Cables leave a robot's column through a 60 mm hole in its side, lined by a rubber grommet whose rim is 68 mm across and stands 3 mm proud. An 80 mm square tube with a 3 mm wall carries them on, centred on the hole, and this part joins that tube to the wall, which has four M6 threads round the same centre, 112 mm apart horizontally and 80 mm vertically. The tube holds one end of a moving cable chain, about 50 N at 115 mm from the wall; 120 are made a year.

The moment is only 50 N × 0.115 m, about 6 N m, so the grommet and the screws set the shape. I make a flange plate of 6 mm S235, laser-cut and tumbled, and weld the tube to it.

Its 70 mm eye passes over the grommet's 68 mm rim, and the plate is thicker than the rim is high, so the plate lies flat on the wall. The eye also stays inside the tube's 74 mm bore, which leaves metal under the whole weld. The outline is 136 x 104 mm, 12 mm beyond each screw's centre. The screws stand 16 mm outside the tube's sides, where a key reaches their heads.

The part in build123d (millimetres):

```python
"""Outlet plate."""

from build123d import *

clear = {4: 4.5, 5: 5.5, 6: 6.6, 8: 9, 10: 11, 12: 13.5, 16: 17.5}  # clearance holes, ISO 273
outlet_plate = (136, 104)
outlet_plate_t = 6
outlet_screws = (112, 80)
outlet_eye = 70
UP = (0, 0, 1)
RIGHT = (1, 0, 0)
FRONT = (0, 1, 0)
HANGING = (Align.CENTER, Align.CENTER, Align.MAX)
CUT = Mode.SUBTRACT


def on(point, normal=UP, x_dir=None):
    """A place on a face, with z along the face's normal."""
    return Plane(point, x_dir or (FRONT if normal[0] else RIGHT), normal).location


def corners(dx, dy):
    return [(sx * dx / 2, sy * dy / 2) for sx in (-1, 1) for sy in (-1, 1)]


def level(points, z, normal=UP):
    return [on((x, y, z), normal) for x, y in points]


def sink(places, d, depth):
    """Holes into the faces at these places."""
    with Locations(*places):
        Cylinder(d / 2, depth, align=HANGING, mode=CUT)


def rounded(w, h, r, plane=Plane.XY):
    with BuildSketch(plane) as sketch:
        RectangleRounded(w, h, r)
    return sketch.sketch


with BuildPart() as p:
    extrude(rounded(*outlet_plate, 6), outlet_plate_t)
    sink(level([(0, 0)], outlet_plate_t), outlet_eye, outlet_plate_t)
    sink(level(corners(*outlet_screws), outlet_plate_t), clear[6], outlet_plate_t)

result = p.part
```
